This sliding jaw carries a finger on an air gripper. Three sit at 120° and must not touch; 9,000 a year.

Heights count up from the finger seat, radii from the gripper's axis, jaw closed. It slides 8 mm outward in an anodised guide: 8.00 wide up to 8 high, 16.6 wide to 12.98, 10.4 wide to 18.6. A fixed plate lies below 4.6 inside radius 6.5.

A cam lobe drives it both ways with up to 256 N. It slopes at 39° to the axis, outward going up, from a plane through radius 9.5 at height 18. Square to that plane, its 6 mm T-head lies 1.84 to 4.46 outward, on a 3 mm neck. It enters from below, up to 1.3 mm off.

The finger straddles an 8 h9 seat from radius 12.5 to 32.5, with a 2 mm key midway between M4 screws 11 apart. It takes 98 N 30 mm below.

A long finger tips this jaw, so I give it wings: 98 N × 40.5 mm is 3,970 N·mm at mid-wing. The wings are 16 mm wide and fill the guide's height less 0.02 mm of play. The 7.98 mm tip takes side load and also locates the finger. The root, 10 mm wide, runs free.

C45 is milled from square bar, hardened, and ground on the slides and in the T-slot, because the lobe rubs there under 256 N. The slot's head is 6.4 mm wide behind 1.8 mm lips, and is open at both ends for the wheel. Its lower mouth is cut square and flared, to gather the lobe at assembly.

The jaw is 29.5 mm long, so its nose stops 3 mm from the axis. Mitres on the wings' corners let three noses meet there. Inside the seat the underside steps up to 5 mm, clear of the plate. The M4 threads are 8 mm deep.

The part in CadQuery (millimetres):

```python
"""Jaw. Its x counts from the outer end, so radius is x + 32.5 with the jaw closed; z counts up from the finger seat."""

from math import atan, cos, degrees, radians, sin
import cadquery as cq

JAW_STROKE = 8
PISTON_STROKE = 10
BACKLASH = 0.1  # jaw travel lost between the ground faces of lobe and T-slot
WEDGE = degrees(atan((JAW_STROKE + BACKLASH) / PISTON_STROKE))  # slope of the lobes to the axis
ANODISE = 0.025  # half of it grows outward, so it closes a hole or slot by its thickness
RUNNING_PLAY = 0.02  # of the jaw in its guide, once coated
JAW_REACH = 32.5  # outer end from the axis, closed
JAW_L = 29.5
JAW_H = 18
TIP_W, TIP_R = 7.98, 1  # the middle of 8 h9, which locates the finger
WING_W, WING_Z, WING_T = 16, 8, 5
ROOT_W = 10
JAW_CHAMFER = 0.5
GUIDE_PLAY = ANODISE + RUNNING_PLAY  # on tip and wings
MITRE_L, MITRE_W = 2, 3.5  # on the wings: lets the three noses meet
JAW_LEAD, TIP_LEAD_L = 0.5, 3.5  # lead-ins on the nose, for the guide's close fits
PAD_L, PAD_STEP = 20, 5
FINGER_THREAD, FINGER_THREAD_L, FINGER_PITCH = 4, 8, 11
KEY_W, KEY_DEPTH = 2.01, 2  # cross groove, the middle of 2 H9
SLOPE_TOP = 9.5  # where the sloping face meets the jaw's top, from the axis, closed
T_LIP, T_DEPTH = 1.8, 4.5
T_NECK_W, T_HEAD_W = 3.4, 6.4
T_LEAD_L, T_LEAD_W = 1, 0.5  # lead-ins on a lobe's tip and on the T-slot's lips
PITCH = {2: 0.4, 4: 0.7, 5: 0.8}  # ISO metric coarse
TAP_ROOM = 2  # pitches of core hole under a blind thread
MOUTH = 0.2  # chamfer at the mouth of a hole


def core_hole(d, length):
    """Diameter and depth of the drilled hole for a blind thread."""
    return d - PITCH[d], length + TAP_ROOM * PITCH[d]


def tapped_holes(body, workplane, points, d, length, angle=90):
    """Blind threads with chamfered mouths, at the points of the workplane."""
    core, depth = core_hole(d, length)
    return (
        body.copyWorkplane(workplane)
        .pushPoints(points)
        .cskHole(d, d + 2 * MOUTH, angle, length)
        .pushPoints(points)
        .hole(core, depth)
    )


def slope_plane(x, z):
    """The wedge face through (x, 0, z): its x runs up the slope, its z points into the jaw."""
    a = radians(WEDGE)
    return cq.Plane(origin=(x, 0, z), xDir=(sin(a), 0, cos(a)), normal=(cos(a), 0, -sin(a)))


JAW_SLOPE = slope_plane(SLOPE_TOP - JAW_REACH, JAW_H)
SLOT_MOUTH = JAW_SLOPE.toLocalCoords(cq.Vector(-JAW_L, 0, WING_Z + JAW_LEAD)).x

# Cross section
wing_mid = WING_Z + WING_T / 2
jaw = (
    cq.Workplane("YZ")
    .moveTo(0, JAW_H / 2)
    .rect(TIP_W, JAW_H)
    .extrude(-JAW_L)
    .moveTo(0, wing_mid)
    .rect(WING_W, WING_T - GUIDE_PLAY)
    .extrude(-JAW_L)
    .moveTo(0, (wing_mid + JAW_H) / 2)
    .rect(ROOT_W, JAW_H - wing_mid)
    .extrude(-JAW_L)
    .edges("|X and (<Y or >Y or >Z)")
    .chamfer(JAW_CHAMFER)
    .edges("|X and <Z")
    .fillet(TIP_R)
)

# Step that passes over the end plate, and the finger's cross groove
jaw = jaw.cut(
    cq.Workplane("XZ")
    .moveTo(-(JAW_L + PAD_L) / 2, PAD_STEP / 2)
    .rect(JAW_L - PAD_L, PAD_STEP)
    .moveTo(-PAD_L / 2, KEY_DEPTH / 2)
    .rect(KEY_W, KEY_DEPTH)
    .extrude(WING_W, both=True)
)

# Mitres on the wings' inner corners
mitre = (
    cq.Workplane("XY")
    .polyline([(-JAW_L, WING_W / 2 - MITRE_W), (MITRE_L - JAW_L, WING_W / 2), (-JAW_L, WING_W / 2)])
    .close()
    .extrude(JAW_H)
)
jaw = jaw.cut(mitre).cut(mitre.mirror("XZ"))

# Lead-ins on the tip's flanks, at the nose and at the pad
for x, length, height in ((-JAW_L, TIP_LEAD_L, WING_Z + GUIDE_PLAY / 2), (-PAD_L, JAW_LEAD, PAD_STEP)):
    lead = (
        cq.Workplane("XY")
        .polyline([(x, TIP_W / 2 - JAW_LEAD), (x + length, TIP_W / 2), (x, TIP_W / 2)])
        .close()
        .extrude(height)
    )
    jaw = jaw.cut(lead).cut(lead.mirror("XZ"))

# Sloping face with the T-slot for a lobe
jaw = (
    jaw.cut(cq.Workplane(JAW_SLOPE).rect(2 * JAW_L, 2 * WING_W).extrude(-JAW_L))
    .cut(cq.Workplane(JAW_SLOPE).box(2 * JAW_L, T_NECK_W, 2 * T_DEPTH))
    .cut(cq.Workplane(JAW_SLOPE).workplane(offset=T_LIP).rect(2 * JAW_L, T_HEAD_W).extrude(T_DEPTH - T_LIP))
)

# The slot's mouth, square to the slope and flared between the lips: it gathers the lobe, and bevels the wings' underside
jaw = jaw.cut(
    cq.Workplane(JAW_SLOPE).moveTo(SLOT_MOUTH - JAW_L / 2, 0).rect(JAW_L, 2 * WING_W).extrude(2 * T_DEPTH)
)
jaw = jaw.cut(
    cq.Workplane(JAW_SLOPE)
    .polyline(
        [
            (SLOT_MOUTH, -T_NECK_W / 2 - T_LEAD_W),
            (SLOT_MOUTH + T_LEAD_L, -T_NECK_W / 2),
            (SLOT_MOUTH + T_LEAD_L, T_NECK_W / 2),
            (SLOT_MOUTH, T_NECK_W / 2 + T_LEAD_W),
        ]
    )
    .close()
    .extrude(T_LIP)
)

# Finger threads
jaw = tapped_holes(
    jaw,
    cq.Workplane("YX", origin=(-PAD_L / 2, 0, 0)),
    [(0, -FINGER_PITCH / 2), (0, FINGER_PITCH / 2)],
    FINGER_THREAD,
    FINGER_THREAD_L,
)

result = jaw
```
